Backbone of a top-heavy indoor robot, 3,000 a year. Weight is welcome here, low down.
- Datum: its underside, below the middle of the drive axle; y points back, z up.
- Two gearmotors, axis at z 33: four M3 screws each, at y ±15.5, z 40 and y ±7.75, z 53.4. Their bosses (12 across, 6 long) must stand at least 1.5 out of outer faces at x ±91.
- Bearing housings on those faces: M3 at y ±17, z 26.
- Caster: M8 stem at y -194.
- Neck: M4 at x ±62.5, y -193 and -171, through feet that reach from y -202 to -162; 20 N m fore and aft.
- Battery strap: M4 at (±48, -140).
- Boards, on M3 standoffs: (±65, -100), (±65, -40), (±24, 67).
- Tray: 3.5 screws at (±41, -170), (±70, -116), (±71, 44); pillars 14.2 across pass at (±76, -148), (±55, 62).
- A radio antenna above (-60, -66) needs an opening.

Everything heavy meets here, and weight is wanted, so I use one steel plate of 4 mm. Its deck of about 0.048 m² weighs 1.5 kg. The thickness also suits the motors: a boss of 6 still stands 2 out of a 4 mm wall.

The two motor walls are cheeks bent up from the same plate, 50 wide and 60 high, with an inside radius of 4. No joint then lies between the motor walls and the deck. One plate a robot doesn't repay a press tool, so it is laser-cut and bent. The cheeks' holes and the threads are drilled in a jig afterwards, because a bend's error would otherwise shift the axle. The boss gets a 12.2 hole.

The neck's 20 N m puts about 300 N on the worst of its four M4 screws, which hold in 4 mm of thread. The pillars pass through 16 mm holes, and a 20 x 20 window frees the antenna. Zinc plating keeps rust off.

The part in CadQuery (millimetres):

```python
"""Chassis. The solid stands on the brief's datum; AXLE_Z, DECK_Z and CHEEK_TOP are heights above the floor, which lies 42 below it."""

import math
import cadquery as cq

AXLE_Z = 75
CASTER_Y = -194
PILLARS = [(76, -148, 110), (55, 62, 130)]  # x, y and the height of the pillar's top above the floor
DECK_Z, DECK_T = 42, 4
DECK_OUTLINE = [(46, -224), (73, -203), (91, -155), (91, -135), (80, -122), (80, 76)]
DECK_SCREWS = [(41, -170), (70, -116), (71, 44)]
CHEEK_X, CHEEK_W, CHEEK_TOP, CHEEK_BORE = 91, 50, 102, 12.2
PILLAR_HOLE, STANDOFF_D = 16, 4.2
ANTENNA_WINDOW = (-70, -50, -76, -56)
MOTOR_OFFSET = 7
MOTOR_PCD = 31
MOTOR_HOLES = [(MOTOR_PCD / 2 * math.cos(math.radians(a)), MOTOR_PCD / 2 * math.sin(math.radians(a))) for a in (0, 60, 120, 180)]
NECK_FEET = [(62.5, -193), (62.5, -171)]
BATTERY_Y = -140
STRAP_SCREW = 48
CASTER_STEM = 8
HOUSING_SCREWS = [(17, -7), (-17, -7)]
MAIN_Y = -70
MAIN_STANDOFF = 14
MAIN_HOLES = (65, 30)
TAIL_BOARD_Y = 74
TAIL_STANDOFF = 25
TAIL_HOLES = (24, -7)


def mirrored(half):
    """The points of a left half, followed by those of the right."""
    return [*half, *((-x, y) for x, y in reversed(half) if x)]


def both_sides(points):
    return [(side * x, *rest) for x, *rest in points for side in (1, -1)]


def drill(plane, holes):
    """Circles on the workplane, from (x, y, diameter)."""
    for x, y, d in holes:
        plane = plane.moveTo(x, y).circle(d / 2)
    return plane


def deck_taps():
    """Tapped holes of the chassis plate as (x, y, thread)."""
    return [(x, y, 4) for x, y in both_sides([*NECK_FEET, (STRAP_SCREW, BATTERY_Y)])]


def deck_holes():
    """Clearance holes of the chassis plate as (x, y, diameter)."""
    return [(0, CASTER_Y, CASTER_STEM + 0.4), *((x, y, 4.5) for x, y in both_sides(DECK_SCREWS)), *((x, y, PILLAR_HOLE) for x, y, _ in both_sides(PILLARS))]


def standoffs():
    """Self-clinching standoffs as (x, y, length)."""
    main = [(MAIN_HOLES[0], MAIN_Y + side * MAIN_HOLES[1], MAIN_STANDOFF) for side in (1, -1)]
    return both_sides([*main, (TAIL_HOLES[0], TAIL_BOARD_Y + TAIL_HOLES[1], TAIL_STANDOFF)])


def cheek_holes():
    """Clearance holes for the motor's boss and screws, as (y, z, diameter) from the axle."""
    return [(0, 0, CHEEK_BORE), *((y, MOTOR_OFFSET + z, 3.4) for y, z in MOTOR_HOLES)]


deck = cq.Workplane("XY").polyline(mirrored(DECK_OUTLINE)).close().extrude(DECK_T).edges("|Z").fillet(5)

# The cheeks and the strip between them: a bent channel, open at the top
channel = (
    cq.Workplane("XY")
    .box(2 * CHEEK_X, CHEEK_W, CHEEK_TOP - DECK_Z, centered=(True, True, False))
    .edges("|X and >Z").chamfer(8)
    .edges("|Y and <Z").fillet(2 * DECK_T)
)
inside = (
    cq.Workplane("XY", origin=(0, 0, DECK_T))
    .box(2 * (CHEEK_X - DECK_T), CHEEK_W, CHEEK_TOP - DECK_Z, centered=(True, True, False))
    .edges("|Y and <Z").fillet(DECK_T)
)
chassis = deck.union(channel.cut(inside))

holes = [*deck_taps(), *deck_holes(), *((x, y, STANDOFF_D) for x, y, _ in standoffs())]
chassis = chassis.cut(drill(cq.Workplane("XY"), holes).extrude(DECK_T))

x0, x1, y0, y1 = ANTENNA_WINDOW
window = (
    cq.Workplane("XY")
    .center((x0 + x1) / 2, (y0 + y1) / 2)
    .rect(x1 - x0, y1 - y0)
    .extrude(DECK_T)
    .edges("|Z").fillet(3)
)
chassis = chassis.cut(window)

holes = [*cheek_holes(), *((y, z, 3) for y, z in HOUSING_SCREWS)]
axle = cq.Workplane("YZ", origin=(0, 0, AXLE_Z - DECK_Z))
chassis = chassis.cut(drill(axle, holes).extrude(CHEEK_X, both=True))

result = chassis
```
